Under a console's touchpad are two click buttons. They need something that pushes them back up, gives a clear click at about 1.2 N, and closes a contact on the circuit board after 1.0 mm.

Origin: midway between the buttons, on the board. The buttons are centred at x = ±16, y = 0. Each presses with a stem 4.2 across whose tip is at z = 4.9 when up, and it should feel a slight preload there. Each contact is a pair of bare pads under the button's centre. Each button also has two stop feet, 1.4 across, 7.4 either side of its centre; they come down to z = 0.9 at the end of travel and need a flat landing.

The housing's walls are at x = ±37.9 and y = −6.4, and two screw bosses begin at y = 11. Air trapped under a button must get out. Production: 3,000 consoles a year, one set in each.

One silicone moulding replaces two return springs and two switches. It is a mat 75.4 x 17 and 0.9 thick, 0.2 clear of walls and bosses, so the housing locates it.

Each button gets a dome 5.0 high, which the stem presses by 0.1 at rest. Its skirt runs from 11.4 across at the foot to 4.4 at the knob, about 0.55 thick, and buckles to give the click. In silicone of 50 Shore A I estimate 1.2 N; first shots must confirm it. Inside hangs a pill 2.7 across, printed with carbon ink, 1.1 above the board. After the preload, 1.0 of travel is left to contact.

The foot's radius of 5.7 leaves the mat flat where the stop feet land. Under each dome, at x = ±16, a groove 1.5 wide and 0.4 deep runs from the mat's front edge to its rear edge and lets the air out. A single groove along the mat, under both domes, would also run right under the stop feet: they would land on 0.5 of rubber over a gap, and could sink up to 0.4 too far. The mat is compression-moulded, with one parting plane.

The model, in FreeCAD:

```python
"""Button mat, in the console's coordinates: the point midway between the buttons is at x = -56.5, y = 21, and z = 0 is the board's top."""

import FreeCAD as App
import Part
from FreeCAD import Vector

MAT_T = 0.9
BUTTON_TRAVEL = 1
PRELOAD = 0.1
DOME_H = 5
BUTTON_DOME = (5.7, 0.85, 2.2, 0.85)  # snaps at 1.2 N
BOSS_D = 6
TOUCH_X = -56.5
TOUCH_W = 79
TOUCH_Y = (13, 91)
TOUCH_WALL = 1.6
BUTTONS = [(TOUCH_X + x, 21) for x in (-16, 16)]
TOUCH_BOSSES = [(TOUCH_X + x, y) for x in (-35.5, 35.5) for y in (35, 80)]


def dome_mat(box, domes, sizes, travel):
    """Each dome's skirt buckles, and its carbon-printed pill bridges two pads of the board."""
    foot, foot_wall, knob, knob_wall = sizes
    bore, pill, shoulder = foot - foot_wall, knob - knob_wall, DOME_H - 1.2
    profile = [(0, PRELOAD + travel), (pill, PRELOAD + travel), (pill, shoulder), (bore, MAT_T), (foot, MAT_T),
               (knob, shoulder), (knob, DOME_H), (0, DOME_H)]
    wire = Part.makePolygon([Vector(r, 0, z) for r, z in profile + profile[:1]])
    dome = Part.Face(wire).revolve(Vector(0, 0, 0), Vector(0, 0, 1), 360)

    x0, x1, y0, y1 = box
    mat = Part.makeBox(x1 - x0, y1 - y0, MAT_T, Vector(x0, y0, 0))
    mat = mat.makeFillet(1, [e for e in mat.Edges if abs(e.tangentAt(e.FirstParameter).z) > 0.9])
    for x, y in domes:
        mat = mat.cut(Part.makeCylinder(bore, MAT_T, Vector(x, y, 0)))
    # a vent runs from front to rear under each dome, clear of the buttons' stop feet
    for column in {x for x, _ in domes}:
        mat = mat.cut(Part.makeBox(1.5, y1 - y0, 0.4, Vector(column - 1.5 / 2, y0, 0)))
    return mat.multiFuse([dome.translated(Vector(x, y, 0)) for x, y in domes]).removeSplitter()


x = TOUCH_W / 2 - TOUCH_WALL - 0.2

result = dome_mat((TOUCH_X - x, TOUCH_X + x, TOUCH_Y[0] + TOUCH_WALL + 0.2, TOUCH_BOSSES[0][1] - BOSS_D / 2 - 0.2), BUTTONS, BUTTON_DOME, BUTTON_TRAVEL)
Part.show(result)
```
